Keep the spray of a driven wheel out of the electrical bay of an outdoor robot. The wheel, its motor and its rocker reach up through openings in a steel floor.

Datum: the floor's top face; x from the robot's centreline, y from the wheel's axle.

- Wheel: 200 mm across, x = 277 to 327, top at z = 66.
- Rocker head: 132 mm across, x = 230 to 243, top at z = 32. The motor lies inward of it, to x = 122, and is no higher.
- All of these rise a further 17 mm on uneven ground.
- Floor openings: x = 124 to 230, 124 mm long; and x = 214 to the floor's edge at 342, 212 mm long.
- Above: an electronics tray with its underside at z = 68, out to x = 245.
- Outside: a body panel at x = 348.
- Water, grit, -10 to 35 °C. The floor may be drilled and tapped.
- 200 a year, the same part on both sides.

One roof can't serve both ends: the wheel rises to 83 mm, but the tray's underside is at 68 mm. I therefore step it. Over motor and rocker the top is at 58 mm, which leaves 10 mm to the tray. Over the wheel, from x = 256 outward, it is at 92 mm. Inside, both roofs clear the moving parts by about 5 mm at full travel.

It is a thin, watertight shell with no real load, so I form it from ABS with a 4 mm wall. Forming needs only one simple tool for 200 a year and leaves no seam to leak. The walls lean by 3° to come off that tool, and the upper edges are rounded by 10 mm.

The plan narrows toward the motor, as the openings do. On three sides a flange lies on the floor in sealant, with four 5 mm holes for M4 screws. On the outside, where the floor is cut away, it ends 2 mm short of the body panel. Left open, that slit would let spray rise into the bay along the flange's whole 266 mm, so a self-adhesive strip of soft closed-cell foam, 4 mm thick, goes on the flange's outer edge, and the panel squeezes it to 2 mm. Past the flange's ends the floor's own edge leaves 6 mm to the panel. There I ask the floor's designer for the same foam on that edge, 8 mm thick and 6 mm high, from the opening 308 mm to the panel's end on either side. It runs 27 mm under each end of the flange, where the sealant joins the two strips. Both stand 2 mm past the panel's inner face before it is fitted, so both still touch it where it bows out by 1 mm. The shape is symmetric about the axle, so turning it round fits the other side.

The part in CadQuery (millimetres):

```python
"""Wheel arch. Here z is measured from the ground: the floor's top face, the brief's datum, is at z = 134.35."""

import cadquery as cq

SKIN, SKIN_R, DRAFT = 4, 8, 3  # wall, basic edge radius (the upper edges get 2 more) and draft
FLOOR_Z = 128
FLOOR_T = 6.35
FLOOR_TOP = FLOOR_Z + FLOOR_T
ARCH_X, ARCH_Y, ARCH_Z = (116, 204, 256, 343), (72, 110), (192, 226)  # narrow and low over the drive, wide and high over the wheel
ARCH_FLANGE, ARCH_SCREWS = [(106, 88), (200, 133), (346, 133)], [(150, 99), (330, 124)]  # one half; the outer edge leaves 2 to the body panel, for foam 4 thick

OVERRUN = 30  # the forming tools run on past the trim lines

SIDES = (-1, 1)


def both_sides(half, z):
    """An outline that is symmetric about y = 0."""
    return cq.Workplane("XY", origin=(0, 0, z)).polyline([(x, -y) for x, y in half] + half[::-1]).close()


def arch_body():
    (inner, knee, step, outer), (narrow, wide), low = ARCH_X, ARCH_Y, FLOOR_TOP + SKIN
    body = cq.Workplane("XY", origin=(inner - OVERRUN, -wide - 1.5 * OVERRUN, low - 3 * SKIN)).box(
        outer - inner + 2 * OVERRUN, 2 * wide + 3 * OVERRUN, 3 * SKIN, centered=False
    )
    for half, top in zip(([(inner, narrow), (knee, wide), (outer, wide)], [(step, wide), (outer, wide)]), ARCH_Z):
        body = body.union(both_sides(half, low).extrude(top - low, taper=DRAFT))

    # the inside corner at the foot of the step
    body = body.edges(
        cq.selectors.BoxSelector((step, -1, ARCH_Z[0] - 1), (step + SKIN_R, 1, ARCH_Z[0] + 1))
    ).fillet(SKIN)

    def in_step_fillet(p):
        return knee < p.x < step + SKIN_R and abs(p.y) < 1 and p.z < ARCH_Z[0] + SKIN + 1

    # the upper edges, without the smooth borders of the step's fillet
    body = (
        body.edges()
        .filter(lambda e: e.Center().z > low + 1 and not in_step_fillet(e.Center()))
        .fillet(SKIN_R + 2)
    )

    # the foot of the arch
    return body.edges(
        cq.selectors.BoxSelector((inner - 1, -wide - 1, low - 1), (outer + 1, wide + 1, low + 1))
    ).fillet(SKIN / 2)


def make_wheel_arch():
    """It shuts a wheel and its drive out of the electrical bay."""
    return (
        arch_body()
        .shell(-SKIN)
        .intersect(both_sides(ARCH_FLANGE, FLOOR_TOP - 1).extrude(ARCH_Z[1]))
        .copyWorkplane(cq.Workplane("XY", origin=(0, 0, FLOOR_TOP + SKIN)))
        .pushPoints([(x, s * y) for x, y in ARCH_SCREWS for s in SIDES])
        .hole(5)
    )


result = make_wheel_arch()
```
